A cover is needed over each rotor of a toy quadcopter, to keep walls and flat hands off the blades while air passes freely from above. Datum: rotor axis, and the top face of the guard ring below, z = 0.

Requirements:
- Stands on the ring, which is 36 mm across outside with a bore of 33.8 mm.
- The ring has three round notches, 2.42 mm across at the floor, 2.47 mm at the top and 2.3 mm deep, at radius 18.8 and 90, 210 and 330 degrees. Under each is a floor 1.1 mm thick with a 1.4 mm hole for a 1.2 × 3.5 thread-forming screw from below.
- The rotor is 32 mm across. Its blades reach z 0.6 and its hub z 1.5.
- Height available: 7.8 mm above the ring.
- The owner removes it to change a propeller.
- The 34 g aircraft may fall on it from 850 mm.
- 400,000 a year.

Falls call for a material that bends and recovers, so I use polypropylene, injection moulded in a straight pull with 0.6 degrees of draft.

Air matters as much as protection. Six spokes only 0.8 to 0.95 mm wide and 1.1 mm deep join a small top ring, 10 mm across with an 8.4 mm opening, to a hoop on the guard. The spokes run level to a radius of 11.7 mm and then bend down to the hoop. Their level part has its underside at z 6.3, 5.7 mm above the blades, which leaves room to give under a hand. Each spoke spreads where it meets the hoop, to spare that corner.

Three lugs drop into the notches with about 0.04 mm of play all round and centre the cage. Each has a blind 0.95 mm pilot; with 1.1 mm of floor under the screw's head, 2.4 mm of it enters.

The model, in FreeCAD:

```python
"""Cage. The rotor axis is the z axis; the top face of the guard ring, the brief's z = 0, lies at z = 24.2 here."""

import math
import FreeCAD as App
import Part
from FreeCAD import Vector

LUG_ANGLES = (-30, 90, 210)  # lugs and their screws
RING_R = 18
RING_Z1 = 24.2
LUG_R = 18.8
LUG_Z0 = 20.8
LUG_Z1 = 21.9
LUG_BLEND = 0.8
SCREW_L = 3.5
PILOT_D = 0.95
HOOP_H, HOOP_BORE_R, CAGE_TOP = 1.1, 16.95, 31.6
CROWN_D, CROWN_BORE, CROWN_H, CROWN_BLEND = 10, 8.4, 1.1, 0.8
SPOKES, SPOKE_W, SPOKE_KNEE_R, SPOKE_BOW, SPOKE_HEEL = 6, 0.8, 11.7, (15, 29.2), (17.75, 26.4)
CAGE_LUG_D, CAGE_LUG_RISE, SPOKE_FLARE = 2.4, 0.25, 0.7


def lean(height, angle):
    return height * math.tan(math.radians(angle))


def polar(radius, angle, z=0):
    return Vector(radius * math.cos(math.radians(angle)), radius * math.sin(math.radians(angle)), z)


def arc(centre, start, end):
    """The shorter arc about a centre."""
    middle = ((start + end) * 0.5 - centre).normalize()
    return Part.Arc(start, centre + middle * (start - centre).Length, end).toShape()


def turned(profile):
    """A solid of revolution about z from (radius, height) corners."""
    points = [Vector(r, 0, z) for r, z in profile]
    face = Part.Face(Part.makePolygon(points + points[:1]))
    return face.revolve(Vector(0, 0, 0), Vector(0, 0, 1), 360)


def pilot(reach):
    """The hole for a screw that enters at z = 0 and reaches so far up: a lead-in, the hole and room under the tip."""
    return turned([(0, 0), (PILOT_D / 2 + 0.15, 0), (PILOT_D / 2, 0.2), (PILOT_D / 2, reach), (PILOT_D / 2 - 0.1, reach + 0.6), (0, reach + 0.6)])


def lug_plan(diameter, ring_r):
    """Three lugs with their blends into a ring."""
    r = diameter / 2
    blend_r = ring_r + LUG_BLEND
    spread = math.degrees(math.acos((LUG_R**2 + blend_r**2 - (r + LUG_BLEND)**2) / (2 * LUG_R * blend_r)))
    edges = []
    for angle in LUG_ANGLES:
        lug = polar(LUG_R, angle)
        before, after = polar(blend_r, angle - spread), polar(blend_r, angle + spread)
        lug_start = lug + (before - lug) * (r / (r + LUG_BLEND))
        lug_end = lug + (after - lug) * (r / (r + LUG_BLEND))
        edges += [
            arc(before, polar(ring_r, angle - spread), lug_start),
            Part.Arc(lug_start, polar(LUG_R + r, angle), lug_end).toShape(),
            arc(after, lug_end, polar(ring_r, angle + spread)),
            arc(Vector(0, 0, 0), polar(ring_r, angle + spread), polar(ring_r, angle + 120 - spread)),
        ]
    return Part.Face(Part.Wire(edges))


def spoke_line(drop=0):
    """Crown, knee, bow and heel of a spoke's back; with a drop, its underside."""
    return (0, CAGE_TOP - drop), (SPOKE_KNEE_R - 0.3 * drop, CAGE_TOP - drop), (SPOKE_BOW[0] - 0.62 * drop, SPOKE_BOW[1] - 0.72 * drop), (SPOKE_HEEL[0] - 0.85 * drop, SPOKE_HEEL[1] - 0.55 * drop)


def rounding(bend, corner, end, radius):
    """Centre of the fillet between a circle and the line from corner to end, and where it touches line and circle."""
    along = (end - corner).normalize()
    inward = bend.Center - corner
    inward = (inward - along * inward.dot(along)).normalize()
    inner_r = bend.Radius - radius
    offset = corner + inward * radius - bend.Center
    b = offset.dot(along)
    s = -b - math.sqrt(b**2 - offset.dot(offset) + inner_r**2)
    centre = corner + inward * radius + along * s
    return centre, corner + along * s, bend.Center + (centre - bend.Center) * (bend.Radius / inner_r)


def cage_dome(drop=0):
    """The solid of revolution under the spokes' backs, or under their undersides."""
    crown, knee, bow, heel = [Vector(r, 0, z) for r, z in spoke_line(drop)]
    foot = Vector(HOOP_BORE_R if drop else RING_R - 0.1, 0, RING_Z1)
    bend = Part.Arc(knee, bow, heel).toShape().Curve
    knee_centre, knee_line, knee_arc = rounding(bend, knee, crown, 1.6 - drop)
    heel_centre, heel_line, heel_arc = rounding(bend, heel, foot, 1.6 - drop)
    edges = [
        arc(knee_centre, knee_line, knee_arc),
        Part.Arc(knee_arc, bow, heel_arc).toShape(),
        arc(heel_centre, heel_arc, heel_line),
    ]
    edges += Part.makePolygon([heel_line, foot, Vector(0, 0, RING_Z1), crown, knee_line]).Edges
    return Part.Face(Part.Wire(edges)).revolve(Vector(0, 0, 0), Vector(0, 0, 1), 360)


def spoke_foot():
    """The blend with which a spoke spreads onto the hoop."""
    half, sole = SPOKE_W / 2, RING_Z1 + HOOP_H
    x = HOOP_BORE_R + 0.1
    flares, starts, ends = [], [], []
    for side in (-1, 1):
        start = Vector(x, side * (half + SPOKE_FLARE + 0.2), sole - 0.03)
        end = Vector(x, side * half, sole + SPOKE_FLARE)
        tangent = Vector(0, -side, 0.15).normalize()
        length = (end - start).Length
        chord = (end - start) * (1 / length)
        middle = start + (tangent + chord) * (length / (2 * (1 + tangent.dot(chord))))
        flares.append(Part.Arc(start, middle, end).toShape())
        starts.append(start)
        ends.append(end)
    top = Part.LineSegment(ends[0], ends[1]).toShape()
    bottom = Part.LineSegment(starts[1], starts[0]).toShape()
    return Part.Face(Part.Wire([flares[0], top, flares[1], bottom])).extrude(Vector(0.7, 0, 0))


def star(crown_r, half, blend, z):
    """Outline of the crown and its spokes at a height."""
    x, y = math.sqrt((crown_r + blend)**2 - (half + blend)**2), half + blend
    s = crown_r / (crown_r + blend)
    end = RING_R + 1
    step = App.Rotation(Vector(0, 0, 1), 360 / SPOKES)
    edges = []
    for k in range(SPOKES):
        turn = App.Rotation(Vector(0, 0, 1), k * 360 / SPOKES)
        corners = [(x * s, -y * s), (x, -half), (end, -half), (end, half), (x, half), (x * s, y * s)]
        p = [turn.multVec(Vector(px, py, z)) for px, py in corners]
        edges.append(arc(turn.multVec(Vector(x, -y, z)), p[0], p[1]))
        edges += [Part.LineSegment(p[i], p[i + 1]).toShape() for i in (1, 2, 3)]
        edges.append(arc(turn.multVec(Vector(x, y, z)), p[4], p[5]))
        edges.append(arc(Vector(0, 0, z), p[5], step.multVec(p[0])))
    return Part.Wire(edges)


def make_cage():
    """Lugs at 90, 210 and 330 degrees."""
    height = CAGE_TOP - RING_Z1
    spread = lean(height, 0.6)
    lower = star(CROWN_D / 2 + spread, SPOKE_W / 2 + spread, CROWN_BLEND, RING_Z1 + 0.5)
    upper = star(CROWN_D / 2, SPOKE_W / 2, CROWN_BLEND + spread, RING_Z1 + 0.5 + height)
    cage = Part.makeLoft([lower, upper], True, True)
    cage = cage.common(cage_dome())
    cage = cage.cut(Part.makeCylinder(CROWN_BORE / 2, CROWN_H, Vector(0, 0, CAGE_TOP - CROWN_H)))

    foot = spoke_foot()
    feet = [foot.rotated(Vector(0, 0, 0), Vector(0, 0, 1), k * 360 / SPOKES) for k in range(SPOKES)]
    hoop = turned([(0, RING_Z1), (RING_R, RING_Z1), (RING_R, RING_Z1 + HOOP_H - 0.2), (RING_R - 0.05, RING_Z1 + HOOP_H), (0, RING_Z1 + HOOP_H)])
    plate = lug_plan(CAGE_LUG_D - 0.1, RING_R - 0.1).extrude(Vector(0, 0, HOOP_H))
    plate.translate(Vector(0, 0, RING_Z1))
    cage = cage.multiFuse(feet + [hoop, plate]).removeSplitter()
    cage = cage.cut(cage_dome(CROWN_H))

    r, top = CAGE_LUG_D / 2, RING_Z1 + HOOP_H - LUG_Z1
    lug = turned([(0, 0), (r - 0.04, 0), (r, RING_Z1 - LUG_Z1), (r - 0.02, top), (r - 0.4, top + CAGE_LUG_RISE), (0, top + CAGE_LUG_RISE)])
    hole = pilot(SCREW_L - (LUG_Z1 - LUG_Z0))
    places = [polar(LUG_R, angle, LUG_Z1) for angle in LUG_ANGLES]
    cage = cage.multiFuse([lug.translated(place) for place in places]).removeSplitter()
    for place in places:
        cage = cage.cut(hole.translated(place))
    return cage.removeSplitter()


result = make_cage()
Part.show(result)
```
